- Joins a drone's frame to the fitting on which one arm folds, and passes the arm's leads.
- Positions run along the arm's axis from the fold pin, negative toward the body.
- The frame's clamp grips a 40 mm round from -100 to -36. A vertical 4 mm dowel in its lower half enters at -68.
- The fold fitting has a 40.1 mm socket from -36 to -6.4, and is glued on. M4 screws enter it at -31 from one side, top and bottom, and at -20 from that same side.
- The fitting is rolled 22° from upright, one way on the drone's right and the other way on its left, seen along the arm. One part should serve all four.
- The folding sleeve starts at -6. A lead bushing with a 1.4 mm flange sits in each end.
- A 21 x 11 mm plug must pass through.
- Rotor lift is 121 N in hover and twice that in manoeuvres, at +547.
- Outdoors in chemical mist; 2,000 a year.

The clamp and socket both want a plain 40 mm round, so this is 6061-T6 tube, sawn to 94 mm, drilled in a jig and anodised 10 µm thick. That adds about 0.01 mm to the diameter. Paint, at 0.05 mm a side or more, would fill the socket's 0.1 mm gap and leave the glue holding on paint.

The bending section is where the clamp ends, 583 mm from the rotor. With a 4 mm wall the section modulus is 3,710 mm³, so stress is 121 x 583 / 3,710 = 19 MPa in hover and 38 MPa at 2 g, before local peaks at holes. The wall also gives the four M4 screws 4 mm of thread. The 32 mm bore passes the plug, whose diagonal is 24 mm.

The tube runs from -102 to -8. The outer bushing's flange then ends at -6.6, which is 0.6 mm short of the sleeve.

Two 4.1 mm cross holes at -68 lie 22° to either side of the fitting's own upright. Whichever way the fitting is rolled, one of them meets the vertical dowel.

The model, in FreeCAD:

```python
"""Root tube."""

import FreeCAD as App
import Part
from FreeCAD import Vector

X, Y, Z = Vector(1, 0, 0), Vector(0, 1, 0), Vector(0, 0, 1)
SIDES = (1, -1)
CLAMP_X = -68
ROOT_TUBE_X, ROOT_TUBE_WALL = (-102, -8), 4
ROLL = 22
TUBE_D = 40
STUB_SCREWS = [(-31, -Y), (-20, -Y), (-31, Z), (-31, -Z)]
ROLLED_Z = [App.Rotation(X, s * ROLL).multVec(Z) for s in SIDES]


def drill(x, out, d, depth):
    """A drill through depth of the tube from its outside, 0.5 over at both ends."""
    return Part.makeCylinder(d / 2, depth + 1, X * x + out * (TUBE_D / 2 + 0.5), -out)


start, end = ROOT_TUBE_X
outside = Part.makeCylinder(TUBE_D / 2, end - start, X * start, X)
bore = Part.makeCylinder(TUBE_D / 2 - ROOT_TUBE_WALL, end - start + 2, X * (start - 1), X)
tube = outside.cut(bore)

holes = [drill(x, out, 4, ROOT_TUBE_WALL) for x, out in STUB_SCREWS]  # tapped
holes += [drill(CLAMP_X, out, 4.1, TUBE_D) for out in ROLLED_Z]
for hole in holes:
    tube = tube.cut(hole)

result = tube.removeSplitter()
Part.show(result)
```
